A machine cabinet of 450 kg stands on a flat base frame, 1,200 x 770 mm outside, and this member forms each long side. It meets 770 mm side members of 44.45 mm square section at the corners, and posts of the same section stand on its ends. Measured from its middle, threaded feet with M12 studs enter from below at ±560 mm and reach 20 mm above its underside. They screw into pads 12.7 mm thick with M12 threads, which are welded to the underside there. The floor sheet is held on top by M6 screws at ±105 and ±540 mm, on the centreline. On the front member, five more M6 at -70, -40, -10, 20 and 50 mm, 6.8 mm inboard of the centreline, hold a controller. Controls on the floor load each member with about 320 N near its middle. The hall is dry, and 80 are needed a year.

The posts stand almost over the feet, so the cabinet's weight hardly bends this member. The floor load does: 320 N on a 1,120 mm span gives 90 N m, and 44.45 mm square tube with a 3.175 mm wall sees about 16 MPa at a screw hole. The section is chosen to match its neighbours, so the corners meet flush.

It is S235 tube, sawn to 1,200 mm and mitred at both ends, which leaves no open tube end at the corner. It is then drilled in a jig, welded and powder-coated with the frame.

Two 13 mm holes underneath let the feet's studs rise into the tube. Nine 9 mm holes on top take M6 rivet nuts, because a 3.175 mm wall is thin for an M6 thread and a nut inside could not be reached. Front and rear use the same piece. The rear one's five controller holes stay empty, which costs less than keeping two kinds.

The part in build123d (millimetres):

```python
"""Bottom rail."""

from build123d import *

RIVET_NUT = {4: (6, 8.5, 4.5, 1), 5: (7, 9.5, 5.5, 1.6), 6: (9, 12, 6.5, 3.4), 8: (11, 13, 8, 5)}  # hole, length as set, length of thread, grams
NUT_HOLE = {m: sizes[0] for m, sizes in RIVET_NUT.items()}
WAYS = {"+x": (1, 0, 0), "-x": (-1, 0, 0), "+y": (0, 1, 0), "-y": (0, -1, 0), "+z": (0, 0, 1), "-z": (0, 0, -1)}
SIDES = (-1, 1)
ORIGIN = [(0, 0)]
CUT = Mode.SUBTRACT


def grid(us, vs):
    return [(u, v) for u in us for v in vs]


def on(way, level, points=ORIGIN):
    """Places on the face that looks this way; the points are the other two coordinates, in the order x, y, z."""
    k = "xyz".index(way[1])
    return [Location(Plane((*p[:k], level, *p[k:]), x_dir=(0, 1, 0) if k == 0 else (1, 0, 0), z_dir=WAYS[way])) for p in points]


def section(axis, level=0):
    """The sketch plane across an axis; its coordinates are the other two, in the order x, y, z."""
    return {"x": Plane.YZ.offset(level), "y": Plane.XZ.offset(-level), "z": Plane.XY.offset(level)}[axis]


def prism(sketch, axis, start, end, mode=Mode.ADD):
    extrude(section(axis, min(start, end)) * sketch, amount=abs(end - start), dir=WAYS["+" + axis], mode=mode)


def outline(points):
    return Face(Wire.make_polygon(points))


def sawn(shape, length, mitre=False):
    """A length of square or oblong tube (wide along Y, high along Z, wall) or bar about the X axis; mitred ends are longest at -Y."""
    wide, high, wall = shape
    with BuildSketch(mode=Mode.PRIVATE) as cut:
        if wall:
            RectangleRounded(wide, high, 1.5 * wall)
            RectangleRounded(wide - 2 * wall, high - 2 * wall, 0.5 * wall, mode=CUT)
        else:
            Rectangle(wide, high)
    prism(cut.sketch, "x", -length / 2, length / 2)
    for end in SIDES if mitre else ():
        tip = end * (length / 2 + 1)
        prism(outline([(tip, -wide / 2 - 1), (tip, wide / 2 + 1), (tip - end * (wide + 2), wide / 2 + 1)]), "z", -high, high, CUT)


def hole(places, kind, size, depth, wall):
    """A machined hole at each place; wall lists (diameter, depth) from its mouth down."""
    steps = [(0, -0.3), (wall[0][0], -0.3), *wall] + ([(0, wall[-1][1])] if wall[-1][0] else [])
    tool = Solid.revolve(outline([(d / 2, 0, -z) for k, (d, z) in enumerate(steps) if k != 2 or d != wall[1][0]]), 360, Axis.Z)
    with Locations(*places):
        add(tool, mode=CUT)


def drilled(places, d, depth):
    hole(places, "drilled", d, depth, [(d, 0), (d, depth + 0.3)])


WIDTH = 1200
DEPTH = 770
TUBE, TUBE_WALL = 44.45, 3.175
FRAME_TUBE = (TUBE, TUBE, TUBE_WALL)
POST_Y = (DEPTH - TUBE) / 2
CORNER_X = 560  # feet
FLOOR_SCREWS = grid((-540, -105, 105, 540), (-POST_Y, POST_Y))
CONTROLLER_X = -10
SLED_SCREWS = [(CONTROLLER_X + 30 * k, -356) for k in range(-2, 3)]

with BuildPart() as rail:
    sawn(FRAME_TUBE, WIDTH, mitre=True)
    drilled(on("-z", -TUBE / 2, [(-CORNER_X, 0), (CORNER_X, 0)]), 13, TUBE_WALL)
    drilled(on("+z", TUBE / 2, [(x, y + POST_Y) for x, y in FLOOR_SCREWS + SLED_SCREWS if y < 0]), NUT_HOLE[6], TUBE_WALL)

result = rail.part
```
